Users thread their cables through the middle of this joint, so its shaft must leave at least 11 mm clear while it ties the output cap to two bearings against 280 N in any direction. From the cap's front face, the cap has a recess 18 mm wide and 1.3 deep, then a 15.5 bore up to 6.5; inner rings of 15 mm bore lie at 6.5 to 11.5 and 18.3 to 23.3 with a loose spacer between them, and a collar from 23.3 to 27.7, plain for 2 mm and then threaded M15 × 0.5, clamps the set with 1.1 kN. The shaft then passes a board with a 16 mm hole and ends in a standing recess 15 mm wide whose bottom is at 33.3; it turns at up to 872 rpm indoors, and we need 1,500 a year.

A 15 mm bearing bore and a wide cable hole leave only a thin tube. With a 12.7 mm bore the wall is 1.15 mm at the journals and about 0.84 under the thread. There, the clamp and a 280 N pull together make 1,380/36 = 38 MPa, which is little for 7075-T6.

A head of 17.8 × 1.2 mm sits in the cap's recess and takes the pull. Behind it, a 15.54 mm seat is pressed into the cap. The front journal, 15.01, is pressed into its ring. The rear one is 14.98, so the second bearing slides on and is bonded.

That journal runs on plain into the collar and centres it before the thread begins. The tail drops to 14.3 mm and ends 0.5 mm short of the standing recess's bottom, to keep cables inside the tube. Journals, thread and bore are turned in one chucking, so they run true to each other.

CAD program (CadQuery, mm):

```python
"""Hollow shaft. z runs toward the rear from the head's front face, 0.1 behind the cap's; names that end in _AT are measured from the cap's front face."""

import cadquery as cq

BORE_D = 12.7
CAP_L = 2.8
RING_L = 20.5
RUNNING_GAP = 0.5
FLANGE_L = 3
NECK_L = 5
COVER_CHAMFER = 0.5
EDGE = 0.2
LEAD_IN = 0.3
BEARING_BORE = 15
BEARING_W = 5
FRONT_JOURNAL_D, REAR_JOURNAL_D = BEARING_BORE + 0.01, BEARING_BORE - 0.02  # one ring is pressed on, one bonded; the collar clamps both
SPACER_L = 6.8
BOSS_L = 6.5
CAP_BORE, HEAD_SEAT_D, HEAD_SEAT_L = 15.5, 18, 1.3
HEAD_D, HEAD_L = HEAD_SEAT_D - 0.2, 1.2
SHAFT_SEAT_D = CAP_BORE + 0.04  # pressed into the cap
TAIL_D = 14.3
COLLAR_HUB_L = 2
PLATE_T = 0.8
PILOT_L = 1.6
COLLAR_L = COLLAR_HUB_L + PLATE_T + PILOT_L
FLANGE_AT = CAP_L + RING_L + RUNNING_GAP
COVER_AT = FLANGE_AT + FLANGE_L + NECK_L
SHAFT_AT = HEAD_SEAT_L - HEAD_L
SLEEVE_AT = BOSS_L  # the front bearing begins where the cap's bore ends
SPACER_AT = SLEEVE_AT + BEARING_W
REAR_BEARING_AT = SPACER_AT + SPACER_L
COLLAR_AT = REAR_BEARING_AT + BEARING_W
TAIL_ROOM_L = 1.5
SEAT_END_Z, JOURNAL_Z = BOSS_L - EDGE - SHAFT_AT, SPACER_AT - SHAFT_AT
TAIL_Z = COLLAR_AT + COLLAR_L + 0.4 - SHAFT_AT
SHAFT_L = COVER_AT + TAIL_ROOM_L - RUNNING_GAP - SHAFT_AT

# corners of the half section as (diameter, z)
corners = [
    (BORE_D, COVER_CHAMFER), (BORE_D + 2 * COVER_CHAMFER, 0),
    (HEAD_D - 2 * EDGE, 0), (HEAD_D, EDGE),
    (HEAD_D, HEAD_L - EDGE), (HEAD_D - 2 * EDGE, HEAD_L), (SHAFT_SEAT_D, HEAD_L),
    (SHAFT_SEAT_D, SEAT_END_Z - 2 * LEAD_IN), (FRONT_JOURNAL_D, SEAT_END_Z),  # journals for two 6802
    (FRONT_JOURNAL_D, JOURNAL_Z), (REAR_JOURNAL_D, JOURNAL_Z + LEAD_IN), (REAR_JOURNAL_D, TAIL_Z - 2 * EDGE),
    (TAIL_D, TAIL_Z), (TAIL_D, SHAFT_L - EDGE), (TAIL_D - 2 * EDGE, SHAFT_L),
    (BORE_D + 2 * EDGE, SHAFT_L), (BORE_D, SHAFT_L - EDGE),
]

result = (
    cq.Workplane("XZ")
    .polyline([(d / 2, z) for d, z in corners])
    .close()
    .revolve(360, (0, 0), (0, 1))
)
```
